A valve's coil slides over a steel tube and has to be clamped there, yet a fitter should be able to change it with bare hands. Distances are from the coil's outer end face.

- Tube: 22 mm plain to 7.5 mm; thread M22 × 1.5 from 10 to 18 mm; then a tip 16 mm across, ending at 22.5 mm
- A 6 mm hole in the tip's end must stay reachable with a rod
- An O-ring, 21.5 × 1.5 mm, lies round the tube at the coil's face; it must keep water out of the coil's bore
- Tightening: 4 Nm by hand, often oily
- Room: 35 mm in diameter, 30 mm long
- The coil gets hot; oil and water splash about
- 100,000 a year, at low cost

Hand torque of 4 Nm gives about 4 / (0.2 × 0.022) = 900 N of clamping. Over 7 mm of full thread that is only some 4 MPa of shear, so a plastic nut will do. PA6 with 30% glass stands the heat and the oil. It is moulded complete with its thread, on a core that unscrews, and needs no machining.

Grip comes from 64 small ribs round a 29.5 mm body, which oily fingers can hold. Ribs and collar have draft to leave the mould.

The face that meets the coil has a seat 25.6 mm wide and 1.2 mm deep for the O-ring. When the nut bottoms on the coil the ring is squeezed 20%, however hard it is tightened.

The thread runs from 9.5 to 20 mm, longer than the tube's at both ends. Beyond it a 17 mm opening lets the tip through. The nut is 23 mm long, so it ends 0.5 mm past the tip and shields it while the rod hole stays open.

The model, in CadQuery:

```python
"""Coil nut."""

from math import cos, radians, sin, tan
import cadquery as cq

DRAFT = 0.6  # of moulded walls
SLOPE = 2 * tan(radians(DRAFT))  # what a drafted width loses in a millimetre
NUT_L, NUT_D, NUT_COLLAR_D, NUT_COLLAR_L, NUT_RIB_TO, NUT_END_D, NUT_RIBS = 23, 29.5, 28.5, 6.3, 19.5, 23.5, 64
NUT_THREAD_D = 22
NUT_THREAD_FROM = 9.5
NUT_THREAD_TO = 20
NUT_BORE = 22.4
NUT_HOLE_D = 17
NUT_RING_SEAT_D = 25.6
NUT_RING_SEAT_DEPTH = 1.2


def half_section(points):
    """The half section of a round piece, from (diameter, length) points."""
    return cq.Workplane("XZ").polyline([(d / 2, z) for d, z in points]).close()


def rib_points(z):
    """The outline of the ribs at a height."""
    loss = SLOPE * 1.5 * (z - NUT_COLLAR_L)
    points = []
    for rib in range(NUT_RIBS):
        for d, share in [(NUT_D, -0.2), (NUT_D, 0.2), (NUT_COLLAR_D, 0.5)]:  # each rib has a flat crest
            r, angle = (d - loss) / 2, radians(360 * (rib + share) / NUT_RIBS)
            points.append((r * cos(angle), r * sin(angle)))
    return points


nut = (
    cq.Workplane("XY", origin=(0, 0, NUT_COLLAR_L))
    .polyline(rib_points(NUT_COLLAR_L)).close()
    .workplane(offset=NUT_L - NUT_COLLAR_L)
    .polyline(rib_points(NUT_L)).close()
    .loft(ruled=True)
)
nut = nut.cut(half_section([(NUT_D, NUT_RIB_TO), (NUT_D, NUT_L), (NUT_END_D, NUT_L)]).revolve(360, (0, 0), (0, 1)))

collar = half_section([(0, 0), (NUT_COLLAR_D - 0.1 - SLOPE * NUT_COLLAR_L, 0),
                       (NUT_COLLAR_D - 0.1, NUT_COLLAR_L), (0, NUT_COLLAR_L)]).revolve(360, (0, 0), (0, 1))
nut = nut.union(collar)

bore = half_section([(0, 0), (NUT_RING_SEAT_D, 0), (NUT_RING_SEAT_D, NUT_RING_SEAT_DEPTH), (NUT_BORE, NUT_RING_SEAT_DEPTH),
                     (NUT_BORE - SLOPE * NUT_THREAD_FROM, NUT_THREAD_FROM), (NUT_THREAD_D, NUT_THREAD_FROM),
                     (NUT_THREAD_D, NUT_THREAD_TO), (NUT_HOLE_D, NUT_THREAD_TO), (NUT_HOLE_D + 1, NUT_L),
                     (0, NUT_L)]).revolve(360, (0, 0), (0, 1))
result = nut.cut(bore)
```
